A powered walker's rear wheel hangs beside its frame rail. This part carries the wheel's axle, and a stay that stops the walker tipping back.

Sizes are from one datum: x rearward, z up from the floor.

- Axle: at x 654, z 85; 12 mm across, with two upright flats 10 mm apart and an M12 nut. The tyre's middle is 46 mm outboard of this part's middle.
- Rail above: steel tube, 35 mm, underside at z 148.5.
- Steel post behind: 30 mm, upright, centre at x 780, welded to the rail.
- Stay: two M8 bolts at x 697 and 748, z 80.
- Loads: 1,000 N up at the tyre; wheel torque 12 N·m, 24 at the peak; 600 N up at the stay's end, x 998.
- Keep at least 50 mm above the floor.
- Indoor use, wiped with disinfectant. 200 a year.

The wheel overhangs, so its 1,000 N bends the plate sideways with 46 N·m. I cut it from 6 mm S355, which welds straight to the rail and the post. A 64 × 32 mm window saves weight; beside it 76 mm of plate remain, and the stress is about 100 MPa even if the post gives no help.

The axle hole has the axle's own two flats, with 0.12 mm of play a side, so the motor cannot turn if the nut loosens. The stay's force puts about 3.5 kN on one M8, or 74 MPa on the hole's edge.

The rear edge lies along the post's front for a long weld. The top rear corner is cut off by 8 mm to clear the weld between post and rail. Everything is one laser profile, without bends; it is tumbled, welded in, then powder coated with the frame. The axle hole, and the faces round it that nut and axle cover, are masked, since a coat of 0.06 to 0.1 mm would take up half or more of the axle's play and creep under its nut. The steel is bare there, so it is greased before the axle goes in, to keep disinfectant from rusting it.

The model, in FreeCAD:

```python
"""Axle plate, drawn flat: x runs rearward and y up from the floor, as the brief's x and z; z is the plate's thickness."""

import math

import FreeCAD as App
import Part
from FreeCAD import Vector


CLEAR = {2.5: 2.7, 3: 3.4, 4: 4.5, 5: 5.5, 6: 6.6, 8: 9}
TUBE_D = 35
RAIL_Z = 166
RAIL_UNDER = RAIL_Z - TUBE_D / 2
POST_X = 780
POST_D = 30
WHEEL_X = 654
WHEEL_D = 170
PLATE_T = 6
STAY_HOLES = [(697, 80), (748, 80)]


def outline(*corners):
    """A closed face through corners (x, y) or (x, y, radius)."""
    points = [Vector(c[0], c[1], 0) for c in corners]
    bends = []
    for i, corner in enumerate(corners):
        point = points[i]
        if len(corner) == 2:
            bends.append((point,))
            continue
        radius = corner[2]
        back = (points[i - 1] - point).normalize()
        ahead = (points[(i + 1) % len(points)] - point).normalize()
        half = back.getAngle(ahead) / 2
        inward = (back + ahead).normalize()
        reach = radius / math.tan(half)
        middle = point + inward * (radius / math.sin(half) - radius)
        bends.append((point + back * reach, middle, point + ahead * reach))
    edges = []
    for i, bend in enumerate(bends):
        edges.append(Part.LineSegment(bends[i - 1][-1], bend[0]).toShape())
        if len(bend) == 3:
            edges.append(Part.Arc(*bend).toShape())
    return Part.Face(Part.Wire(edges))


def oblong(width, height, radius, at=(0, 0)):
    x, y = at
    return outline(
        (x - width / 2, y - height / 2, radius),
        (x + width / 2, y - height / 2, radius),
        (x + width / 2, y + height / 2, radius),
        (x - width / 2, y + height / 2, radius),
    )


def axle_shape(play):
    """The hub motor's axle: 12 across, with flats 10 apart."""
    r = 6 + play
    x = 5 + play
    y = math.sqrt(r**2 - x**2)
    return Part.Face(Part.Wire([
        Part.Arc(Vector(x, y, 0), Vector(0, r, 0), Vector(-x, y, 0)).toShape(),
        Part.LineSegment(Vector(-x, y, 0), Vector(-x, -y, 0)).toShape(),
        Part.Arc(Vector(-x, -y, 0), Vector(0, -r, 0), Vector(x, -y, 0)).toShape(),
        Part.LineSegment(Vector(x, -y, 0), Vector(x, y, 0)).toShape(),
    ]))


rear = POST_X - POST_D / 2
up = Vector(0, 0, PLATE_T)

plate = outline(
    (WHEEL_X - 34, RAIL_UNDER),
    (WHEEL_X - 22, 62, 16),
    (rear, 62, 4),
    (rear, RAIL_UNDER - 8),
    (rear - 8, RAIL_UNDER),
).extrude(up)
plate = plate.cut(axle_shape(0.12).translated(Vector(WHEEL_X, WHEEL_D / 2, 0)).extrude(up))
plate = plate.cut(oblong(64, 32, 10, (716, 116)).extrude(up))
for x, y in STAY_HOLES:
    plate = plate.cut(Part.makeCylinder(CLEAR[8] / 2, PLATE_T, Vector(x, y, 0)))

result = plate
Part.show(result)
```
